A short link has to turn the valve disc of a hydraulic motor in step with its rotor, although the rotor's centre orbits 2.6 mm off the disc's axis up to 2,000 times a minute. Measured from a stop face inside the rotor, the rotor's splined hole ends at 15.8 mm, a fixed plate with a 50 mm bore follows to 35.8, the disc's splined hole runs from there to 59.8, and a fixed face closes the room at 60.3. Both holes have 16 teeth to suit involute teeth of module 2.5, 25 degrees and profile shift +0.8, 40 mm across the crests and 45.5 across the roots. The torque is only the disc's friction, taken as 100 Nm; the disc repeats its timing every 45 degrees, and one tooth off reverses the motor. Rotor and disc each have a timing dimple in line with one crest of the hole, on the face away from the stop. Oil surrounds it, and 3,000 are made a year.

The further apart the two splines, the less the link leans. Heads 12 mm long with their middles 42.5 mm apart fit the room and lean asin(2.6/42.5) = 3.5 degrees. The tooth flanks fall away at 4.5 degrees from a straight crest of 3 mm, so the heads rock without riding on their corners.

Each spline has 0.3 mm of play, or 0.86 degrees at 20 mm radius. Both together are under 4% of the 45 degree timing cycle.

The link is turned, hobbed between centres and carburised, as the teeth rub at every orbit. The 37.5 mm waist lies just below the tooth roots, so the hob runs out freely. At 100 Nm it bears under 10 MPa.

Overall it is 58.5 mm long, with a flat 16 mm nose at each end. Both ends carry a timing dimple at 16 mm radius, so the link may go in either way round.

The model, in CadQuery:

```python
"""Valve drive."""

import math
import cadquery as cq

SOCKET_D = 47
TEETH, MODULE, SHIFT, FLANK_ANGLE = 16, 2.5, 0.8, 25
SPLINE_TIP = 44.5
SPLINE_ROOT = MODULE * (TEETH + 2 * SHIFT - 2.5)
ROOT_R = 0.5
WAIST_D = 37.5
WAIST_R = 8
NOSE_D = 16
NOSE_L = 2
CENTRE_D = 5
VALVE_DRIVE = (42.5, 12, 0.3, 3, 4.5)
CROWN = 0.4  # the tips fall so much toward the ends of a head
MARK_D = 2
MARK_H = 1
DRIVE_MARK_R = 16


def polar(r, degrees):
    return r * math.cos(math.radians(degrees)), r * math.sin(math.radians(degrees))


def drilled(d, depth, point=140):
    """A blind hole with the drill's point, down from the origin."""
    tip = depth + d / 2 / math.tan(math.radians(point / 2))
    return (
        cq.Workplane("XZ")
        .polyline([(0, 0), (d / 2, 0), (d / 2, -depth), (0, -tip)])
        .close()
        .revolve(360, (0, 0, 0), (0, 1, 0))
    )


def tooth_space(play=0):
    """The space between two involute teeth of a link, along +x."""
    angle, root, out = math.radians(FLANK_ANGLE), SPLINE_ROOT / 2, SOCKET_D / 2
    width = MODULE * (math.pi / 2 - 2 * SHIFT * math.tan(angle)) + play
    left, right = [], []
    for r in (root, (root + out) / 2, out):
        roll = math.acos(MODULE * TEETH / 2 * math.cos(angle) / r)
        half = math.degrees(width / MODULE / TEETH + math.tan(roll) - roll - math.tan(angle) + angle)
        left.append(polar(r, half))
        right.append(polar(r, -half))
    return (
        cq.Sketch()
        .arc(*right)
        .segment(right[2], left[2])
        .arc(*left[::-1])
        .segment(left[0], right[0])
        .assemble()
        .vertices("<X")
        .fillet(ROOT_R)
        .reset()
    )


BLEND_L = math.sqrt(WAIST_R**2 - (WAIST_R - (SPLINE_TIP - WAIST_D) / 2 + CROWN)**2)


def wobbling_link(span, head, play, crest, fall):
    """Two crowned spline heads, blended into a waist; z = 0 is the middle of the front head."""
    end, rim, nose = head / 2, SPLINE_TIP / 2 - CROWN, -head / 2 - NOSE_L
    run = end + BLEND_L
    full, eased = tooth_space(play), tooth_space(play + (2 * run - crest) * math.tan(math.radians(fall)))
    space = (
        cq.Workplane("XY")
        .placeSketch(
            eased.moved(cq.Location(cq.Vector(0, 0, -run))),
            full.moved(cq.Location(cq.Vector(0, 0, -crest / 2))),
            full.moved(cq.Location(cq.Vector(0, 0, crest / 2))),
            eased.moved(cq.Location(cq.Vector(0, 0, run))),
        )
        .loft(ruled=True)
    )
    link = (
        cq.Workplane("XZ")
        .moveTo(0, span / 2)
        .lineTo(WAIST_D / 2, span / 2)
        .lineTo(WAIST_D / 2, run)
        .tangentArcPoint((rim, end), relative=False)
        .threePointArc((SPLINE_TIP / 2, 0), (rim, -end))
        .lineTo(NOSE_D / 2, -end)
        .lineTo(NOSE_D / 2, nose)
        .lineTo(CENTRE_D / 2, nose)
        .lineTo(0, nose + CENTRE_D * math.cos(math.radians(30)))
        .close()
        .revolve(360, (0, 0, 0), (0, 1, 0))
    )
    for i in range(TEETH):
        link = link.cut(space.rotate((0, 0, 0), (0, 0, 1), i * 360 / TEETH))
    return link.mirror("XY", (0, 0, span / 2), union=True)


span, head = VALVE_DRIVE[:2]
mark = drilled(MARK_D, MARK_H).translate((DRIVE_MARK_R, 0, span + head / 2))
drive = wobbling_link(*VALVE_DRIVE).cut(mark).cut(mark.mirror("XY", (0, 0, span / 2)))

result = drive
```
